We need the sheet that repeats through the 53 mm stator stack of a two-phase stepper motor. It leads the flux round eight coils, and its edge is also the motor's outer wall.

From the shaft's axis: the rotor is 34.84 mm across with 50 even teeth, and the air gap is 0.08 mm. Successive poles must meet the rotor a quarter of a tooth pitch apart. Each coil has 23 turns of 0.7 mm wire, laid by a needle that needs 2 mm of opening at the bore. The caps at both ends are 56.4 mm square. M4 screw heads, 7 mm across, pass along the corners at (23.57, 23.57) mm. Four M3 tie screws run through at (15.8, 25) mm and each quarter turn.

Flux alternates at up to 833 Hz. The stack must hold together by itself until the tie screws clamp it. About 2.1 million sheets a year.

Over two million sheets a year call for a progressive die. I use 0.5 mm electrical steel, M400-50A, because thin sheets hold down eddy currents at 833 Hz.

Eight poles stand 45° apart. That is 6.25 rotor pitches, which gives the quarter-pitch shift. Each has six teeth at 6.9°, and the gaps between them narrow from 1.22 mm at the tip to 0.6 at the root, so the teeth are stronger at their foot.

The pole necks are 5 mm wide. Their flux splits two ways, so the back iron needs 2.5 mm and has 3.2 at the flats. Slot mouths of 2.3 mm pass the needle.

The corners are cut back to 19.4 mm from the centre lines, 0.67 mm clear of the screw heads. There are eight 3.3 mm holes for four tie screws, so the stack fits either way up. Four half-sheared pegs, 1.5 mm across and 0.25 high, grip in the next sheet's pits. The rearmost sheet is a separate part with holes right through in place of pits and pegs, so nothing stands out under the rear cap.

The part in build123d (millimetres):

```python
"""Stator lamination."""

import math
from build123d import *

FRAME = 56.4
SHEET_T = 0.5
RELIEF_AT = 19.4  # walls of the corner reliefs, from the centre lines
RELIEF_R = 4.2
RELIEF_EDGE_R = 2
TIE_AT = (15.8, 25)
BORE_D = 35
POLES = 8
POLE_TEETH = 6
POLE_TOOTH_PITCH = 6.9  # degrees
POLE_GAP = (1.22, 0.6, 0.9)  # between two teeth: width at the tip, width at the root, depth
TOOTH_ROOT_R = 0.25
NECK_W = 5
SHOE_BACK = 19.25  # from the axis, along the middle of a slot
YOKE_AT = 25  # from the axis, along a pole
SLOT_R = 0.6
SLOT_MOUTH = 2.3  # for the winding needle
TIE_HOLE_D = 3.3
STATOR_LOCK_R = 27  # interlock pegs
LOCK_D = 1.5
LOCK_H = 0.25
LOCK_FIT = 0.02  # by which a peg springs back
POLE_STEP = 360 / POLES
ON_Z = (Align.CENTER, Align.CENTER, Align.MIN)


def turned(point, degrees):
    """A point of the x-y plane, turned about the axis."""
    c, s = math.cos(math.radians(degrees)), math.sin(math.radians(degrees))
    return (point[0] * c - point[1] * s, point[0] * s + point[1] * c)


def pattern(point, count, start=0):
    return [turned(point, start + k * 360 / count) for k in range(count)]


STATOR_LOCKS = pattern((STATOR_LOCK_R, 0), 4, 45)
POLE_GAP_ANGLES = [pole * POLE_STEP + (k - (POLE_TEETH - 2) / 2) * POLE_TOOTH_PITCH for pole in range(POLES) for k in range(POLE_TEETH - 1)]


def outline(corners):
    """The sketch inside a list of corners, each rounded by its radius."""
    with BuildSketch() as sketch:
        with BuildLine():
            Polyline(*[corner[:2] for corner in corners], close=True)
        make_face()
        for x, y, radius in (corner for corner in corners if len(corner) == 3):
            fillet(sketch.vertices().sort_by_distance((x, y, 0))[0], radius)
    return sketch.sketch


def turned_corners(corners, degrees):
    return [(*turned(corner, degrees), *corner[2:]) for corner in corners]


def relief_corners(half, grow=0):
    return [(half, RELIEF_AT + grow, RELIEF_EDGE_R), (RELIEF_AT + grow, RELIEF_AT + grow, RELIEF_R), (RELIEF_AT + grow, half, RELIEF_EDGE_R)]


def frame_corners(grow=0):
    """The square of stack and caps, relieved at its corners for the mounting screws."""
    return [corner for k in range(4) for corner in turned_corners(relief_corners(FRAME / 2 + grow, grow), 90 * k)]


def slot_corners(inset, radius, mouth_from=None):
    """A winding slot that lies along +x, between two poles; with mouth_from its mouth is open down to there."""
    half = math.radians(POLE_STEP / 2)
    shoe, neck, yoke = SHOE_BACK + inset, NECK_W / 2 + inset, YOKE_AT - inset
    side = [(*turned((yoke, -neck), POLE_STEP / 2), radius), (shoe, (shoe * math.sin(half) - neck) / math.cos(half), radius)]
    if mouth_from:
        side += [(shoe, SLOT_MOUTH / 2, TOOTH_ROOT_R), (mouth_from, SLOT_MOUTH / 2)]
    return [(yoke / math.cos(half), 0, radius), *side, *[(x, -y, *r) for x, y, *r in reversed(side)]]


def gap_corners(tip_r, gap, way):
    """The gap between two teeth whose tips lie at tip_r on +x; way is 1 in a bore and -1 on a rim."""
    wide, narrow, depth = gap
    tip = math.sqrt(tip_r**2 - wide**2 / 4)
    lead = 0.15  # the flanks run on past the tips
    side = [(tip_r + way * depth, narrow / 2, TOOTH_ROOT_R), (tip - way * lead, wide / 2 + lead * (wide - narrow) / (2 * depth)), (tip - way * 0.6, wide / 2)]
    return [*side, *[(x, -y, *r) for x, y, *r in reversed(side)]][::way]


STATOR_SLOT = slot_corners(0, SLOT_R, BORE_D / 2 - 1)
STATOR_GAP = gap_corners(BORE_D / 2, POLE_GAP, 1)


def stator_sketch():
    with BuildSketch() as sheet:
        add(outline(frame_corners()))
        Circle(BORE_D / 2, mode=Mode.SUBTRACT)
        with PolarLocations(0, POLES, POLE_STEP / 2):
            add(outline(STATOR_SLOT), mode=Mode.SUBTRACT)
        with Locations(*[Rot(Z=angle) for angle in POLE_GAP_ANGLES]):
            add(outline(STATOR_GAP), mode=Mode.SUBTRACT)
        with Locations(*pattern(TIE_AT, 4), *pattern(TIE_AT[::-1], 4)):  # eight holes, so that the stack fits either way up
            Circle(TIE_HOLE_D / 2, mode=Mode.SUBTRACT)
    return sheet.sketch


sketch = stator_sketch()
locks = STATOR_LOCKS
end = False

with BuildPart() as sheet:
    extrude(sketch, amount=SHEET_T, dir=(0, 0, 1))
    with Locations(*locks):
        Cylinder(LOCK_D / 2, SHEET_T if end else LOCK_H, align=ON_Z, mode=Mode.SUBTRACT)
        if not end:
            with Locations((0, 0, SHEET_T)):
                Cylinder((LOCK_D + LOCK_FIT) / 2, LOCK_H, align=ON_Z)

result = sheet.part
```
